This part carries a stopper cylinder on a conveyor plate, guides its rod and brings in the air. Datum: the rod's axis at the underside, front toward -y.

- Plate: four M8 socket screws on a 73 mm square; 105 mm of width is free.
- Barrel below: 50 mm bore, four M5 x 25 screws on a 62 mm circle (first at 60° from +x), 3 mm dowel at y = -37, standing 4 mm out of the barrel.
- Rod: 32 mm, in a bush 38 mm outside and 25 mm long, with a 40 mm seal and wiper above it.
- Air, up to 1.0 MPa: two G1/8 ports in the front edge. One feeds the barrel's passage at x = 9.5, y = -31.5, the other the bore below the flange.
- Guide pin: 8 mm with an M6 stud, 29 mm from the axis, on any of four sides. It takes 490 N sideways, 39 mm above the top face.

The moving head comes down to 4 mm above the top, so nothing may stand higher there. Its lock pin, with a 3 mm tip, lands on the top face itself at x = 16.5, y = -12, and the face pushes it up to free the lever. The face must be flat and whole there, and at the same spot on the other three sides, since the head can face any of them. Yearly need: 3,000.

Ports, ducts and screws come from several directions, so the flange is milled from 6061-T6 plate and anodised. It is 93 mm square: the 14 mm counterbores on the 73 mm square reach 87 mm, which leaves 3 mm of edge. The heads of the M8 and M5 screws are sunk.

A thickness of 20 mm holds the ports near mid-height and the guide pin's seat. The bush is too long for the plate with a seal above it, so a spigot 15 mm long carries its lower part and also centres the barrel. Bush seat, seal groove and spigot are turned in one chucking to keep them on one axis.

Each guide seat takes the full 8 mm shank for 7.5 mm, so the M6 thread below is spared most of the bending. The seat's edge still sees up to about 340 MPa, which must be tested.

The ducts are straight drillings: the right port meets a riser to the passage, the left one a 3 mm hole up through the spigot.

CAD program (build123d, mm):

```python
"""Flange."""

import math
from build123d import *

BORE = 50  # H8
RUN_FIT = 0.04  # off a shaft that turns or slides in a reamed hole
POINT = 140  # angle of a drill's point
PASSAGE_Y = -31.5
DOWEL_D = 3
DOWEL_L = 10
DOWEL_Y = -37
DOWEL_DEPTH = 6
FLANGE_W, FLANGE_T, FLANGE_R, FLANGE_EDGE = 93, 20, 5, 0.4
MOUNT_PITCH, MOUNT_D, MOUNT_CB_D, MOUNT_CB_DEPTH = 73, 9, 14, 8.5  # for ISO 4762 M8
TIE_PCD = 62
TIE_ANGLE = 60
TIE_HOLE = 5.5
TIE_CB_D = 9
TIE_CB_DEPTH = 5.2
PORT_X, PORT_Z = 9.5, 11
PORT_D = 9.73
PORT_CORE = 8.8
PORT_THREAD = 8
PORT_DRILL = 10.5
DUCT_D, RISER_D, TOP_DUCT_D, TOP_DUCT_Y = 4, 3.5, 3, -20.4
SPIGOT_L = 15
BUSH_D = 38
BUSH_L = 25
ROD_HOLE = 35
ROD_SEAL_D = 40
ROD_SEAL_SLOT = 6
ROD_SEAL_LIP = 2.5
GUIDE_R = 29
GUIDE_D = 8
GUIDE_SEAT, GUIDE_EDGE = 7.5, 0.3  # the full shank stands this deep in an H7 seat, which takes the bending
GUIDE_THREAD = 17
GUIDE_DRILL = 18.5
MID_HIGH = (Align.CENTER, Align.CENTER, Align.MAX)
CORE = {3: 2.5, 4: 3.3, 5: 4.2, 6: 5}  # tap drills


def polar(radius, angle):
    return radius * math.cos(math.radians(angle)), radius * math.sin(math.radians(angle))


def tan(angle):
    return math.tan(math.radians(angle))


TIES = [polar(TIE_PCD / 2, TIE_ANGLE + 90 * k) for k in range(4)]
PASSAGE_AT = (PORT_X, PASSAGE_Y)
DUCT_ENDS = (PASSAGE_Y + RISER_D / 2, TOP_DUCT_Y)


def drilled(d, depth):
    """A blind hole down from each current location, with the drill's point."""
    Cylinder(d / 2, depth, align=MID_HIGH, mode=Mode.SUBTRACT)
    with Locations((0, 0, -depth)):
        Cone(0, d / 2, d / 2 / tan(POINT / 2), align=MID_HIGH, mode=Mode.SUBTRACT)


def sunk(d, depth):
    """A flat-bottomed hole, or the threaded length of a tapped one."""
    Cylinder(d / 2, depth, align=MID_HIGH, mode=Mode.SUBTRACT)


def half_section(points):
    """The outline of a round piece as (diameter, z), ready to revolve."""
    with BuildSketch(Plane.XZ) as section:
        with BuildLine():
            Polyline([(d / 2, z) for d, z in points], close=True)
        make_face()
    return section.sketch


def flange_bore():
    """From the spigot's end: bush seat, land, rod seal groove, top lip."""
    seat, lip = BUSH_L - SPIGOT_L, FLANGE_T - ROD_SEAL_LIP
    return [(BUSH_D + 1, -SPIGOT_L), (BUSH_D, 0.5 - SPIGOT_L), (BUSH_D, seat), (ROD_HOLE, seat), (ROD_HOLE, lip - ROD_SEAL_SLOT),
            (ROD_SEAL_D, lip - ROD_SEAL_SLOT), (ROD_SEAL_D, lip), (ROD_HOLE, lip), (ROD_HOLE, FLANGE_T)]


bore = half_section([(0, -SPIGOT_L), *flange_bore(), (0, FLANGE_T)])
with BuildPart() as flange:
    with BuildSketch():
        RectangleRounded(FLANGE_W, FLANGE_W, FLANGE_R)
    extrude(amount=FLANGE_T)
    chamfer(flange.edges() - flange.edges().filter_by(Axis.Z), FLANGE_EDGE)
    Cylinder((BORE - RUN_FIT) / 2, SPIGOT_L, align=MID_HIGH)
    chamfer(flange.edges().sort_by(Axis.Z)[0], 0.5)
    revolve(bore, Axis.Z, mode=Mode.SUBTRACT)
    with Locations((0, 0, FLANGE_T)):
        with GridLocations(MOUNT_PITCH, MOUNT_PITCH, 2, 2):
            CounterBoreHole(MOUNT_D / 2, MOUNT_CB_D / 2, MOUNT_CB_DEPTH, FLANGE_T)
        with Locations(*TIES):
            CounterBoreHole(TIE_HOLE / 2, TIE_CB_D / 2, TIE_CB_DEPTH, FLANGE_T)
        with PolarLocations(GUIDE_R, 4):
            sunk(CORE[6], GUIDE_DRILL)
            sunk(6, GUIDE_THREAD)
            sunk(GUIDE_D, GUIDE_SEAT)
            Cone(GUIDE_D / 2, GUIDE_D / 2 + GUIDE_EDGE, GUIDE_EDGE, align=MID_HIGH, mode=Mode.SUBTRACT)
    # The right port raises the head, the left one lowers it
    for x, end in zip((PORT_X, -PORT_X), DUCT_ENDS):
        with Locations(Location((x, -FLANGE_W / 2, PORT_Z), (90, 0, 0))):
            drilled(PORT_CORE, PORT_DRILL)
            sunk(PORT_D, PORT_THREAD)
            drilled(DUCT_D, FLANGE_W / 2 + end)
    with Locations(Location((*PASSAGE_AT, 0), (180, 0, 0))):
        drilled(RISER_D, PORT_Z)
    with Locations(Location((-PORT_X, TOP_DUCT_Y, -SPIGOT_L), (180, 0, 0))):
        drilled(TOP_DUCT_D, SPIGOT_L + PORT_Z)
    with Locations(Location((0, DOWEL_Y, 0), (180, 0, 0))):
        drilled(DOWEL_D + 0.1, DOWEL_L - DOWEL_DEPTH + 1)

result = flange.part
```
